Purpose: to hang a twin-rod air cylinder on the tilting knuckle of a dispensing head. Heights are from the tilt axis, widths from the head's centre line.

The knuckle's front face is 10 ahead of the axis and ends 10 below and 24 above it. It has M4 threads at ±12, heights -2 and 16, and two 3 mm dowels standing 5 out on the centre line, at -5 and 19.

The cylinder bolts on in front: 54 wide, from 57 to 159 high, with M4 threads 8 deep at ±22, heights 82 and 127. Its moving yoke passes below, 1 mm ahead of the plane of the cylinder's rear face.

Two sheet guards screw to the sides. Their M3 screws are at heights 30 and 50, 14 ahead of the axis.

The worst load is 210 N along the cylinder, on a line 68 ahead of the axis. Workshop air, some glue. We need 200 a year.

Knuckle and cylinder bolt to two parallel faces, so the part is a plate: 6061-T6, 54 wide to match the cylinder, 148 high and 8 thick, milled and anodised.

The yoke passes 1 mm in front, so nothing may stand out there. The knuckle's four screws are sunk 4.4 from the front, and the cylinder's four are sunk from behind.

Eight millimetres also leaves room for the guards' M3 threads in the middle of the edges, 6 deep.

The load's lever to the plate's middle is 54 mm. At the lower cylinder screws the counterbores leave 38 mm of width: 210 × 54 / (38 × 8² / 6) = 28 MPa.

The lower dowel enters a reamed 3.02 hole. The upper one enters a slot 3.8 long that points at the first, so a small error in their spacing does not keep the plate off its seat.

The part in build123d (millimetres):

```python
"""Back plate, laid flat: y is the height from the tilt axis, and z runs forward from the rear face, which lies 10 ahead of that axis."""

from build123d import *

PITCH = {3: 0.5, 4: 0.7, 5: 0.8, 6: 1}  # ISO 261 coarse threads
CLEAR = {3: 3.4, 4: 4.5, 5: 5.5, 6: 6.6}  # ISO 273 clearance holes
SINK = {4: 8, 5: 10}  # counterbores for ISO 4762 heads
DRILL_POINT = 0.3  # height of a 118 degree point, in diameters
DOWEL_IN = 5
DOWEL_DRILL = 2.8
DOWEL_FIT = 3.02
DOWEL_SLOT, DOWEL_LEAD = 3.8, 0.3  # the second dowel of a pair slides into a slot, which takes up 0.39 of error in their pitch; the holes' lead-in
DECK_SINK = 4.4
KNUCKLE_Y = (-10, 9)
KNUCKLE_Z = (-10, 24)
KNUCKLE_HOLES, KNUCKLE_DOWELS = [(x, z) for x in (-12, 12) for z in (-2, 16)], [(0, -5), (0, 19)]
BACK_W, BACK_T, BACK_TOP = 54, 8, 138
CYLINDER_HOLES = [(x, z) for x in (-22, 22) for z in (82, 127)]
GUARD_SCREWS = [(-14, 30), (-14, 50)]
UP, DOWN = (Align.CENTER, Align.CENTER, Align.MIN), (Align.CENTER, Align.CENTER, Align.MAX)
CUT = Mode.SUBTRACT
BOTTOM = Rot(180, 0, 0)
LEFT = Rot(0, -90, 0)
RIGHT = Rot(0, 90, 0)


def disc(d, z0, z1, mode=Mode.ADD):
    with Locations((0, 0, min(z0, z1))):
        Cylinder(d / 2, abs(z1 - z0), align=UP, mode=mode)


def drilled(d, depth):
    """A blind hole that ends in the drill's point."""
    disc(d, 0, -depth, CUT)
    with Locations((0, 0, -depth)):
        Cone(0, d / 2, d * DRILL_POINT, align=DOWN, mode=CUT)


def tapped(d, depth):
    """A blind thread, drilled three pitches deeper."""
    disc(d, 0, -depth, CUT)
    drilled(d - PITCH[d], depth + 3 * PITCH[d])


def dowel_hole(d, depth=DOWEL_IN):
    """Reamed 1 mm past the given depth; here that is right through the plate."""
    countersunk(d, d + 2 * DOWEL_LEAD, depth + 1)
    drilled(DOWEL_DRILL, depth + 2)


def dowel_slot(places, out, over=0):
    """The outline of the slot for the second of two dowels, which points at the first."""
    with BuildSketch(Plane(places[1], Vector(places[1]) - Vector(places[0]), out)) as slot:
        SlotOverall(DOWEL_SLOT + 2 * over, DOWEL_FIT + 2 * over)
    return slot.sketch


def dowel_pair(places, out, depth=DOWEL_IN):
    """A reamed hole and a slot in the face that slides over two dowels; out is the way that this face looks."""
    with Locations(Plane(places[0], z_dir=out)):
        dowel_hole(DOWEL_FIT, depth)
    extrude(dowel_slot(places, out), -depth - 1, mode=CUT)
    extrude(dowel_slot(places, out, DOWEL_LEAD), -DOWEL_LEAD, taper=45, mode=CUT)


def counterbored(d, sink, depth):
    disc(SINK[d], 0, -sink, CUT)
    disc(CLEAR[d], 0, -depth, CUT)


def countersunk(d, head, depth):
    disc(d, 0, -depth, CUT)
    Cone(d / 2, head / 2, (head - d) / 2, align=DOWN, mode=CUT)


def strip(width, span, corner):
    with BuildSketch() as outline:
        with Locations((0, sum(span) / 2)):
            RectangleRounded(width, span[1] - span[0], corner)
    return outline.sketch


def back_outline():
    return strip(BACK_W, (KNUCKLE_Z[0], BACK_TOP), 3)


GUARD_THREAD = 6
GUARD_HOLES = [Pos(side * BACK_W / 2, z, KNUCKLE_Y[0] - y) * turn for side, turn in ((-1, LEFT), (1, RIGHT)) for y, z in GUARD_SCREWS]

with BuildPart() as plate:
    extrude(back_outline(), BACK_T)
    with Locations(*[(*at, BACK_T) for at in KNUCKLE_HOLES], *[Pos(*at, 0) * BOTTOM for at in CYLINDER_HOLES]):
        counterbored(4, DECK_SINK, BACK_T)
    dowel_pair(KNUCKLE_DOWELS, (0, 0, -1), BACK_T)
    with Locations(*GUARD_HOLES):
        tapped(3, GUARD_THREAD)

result = plate.part
```
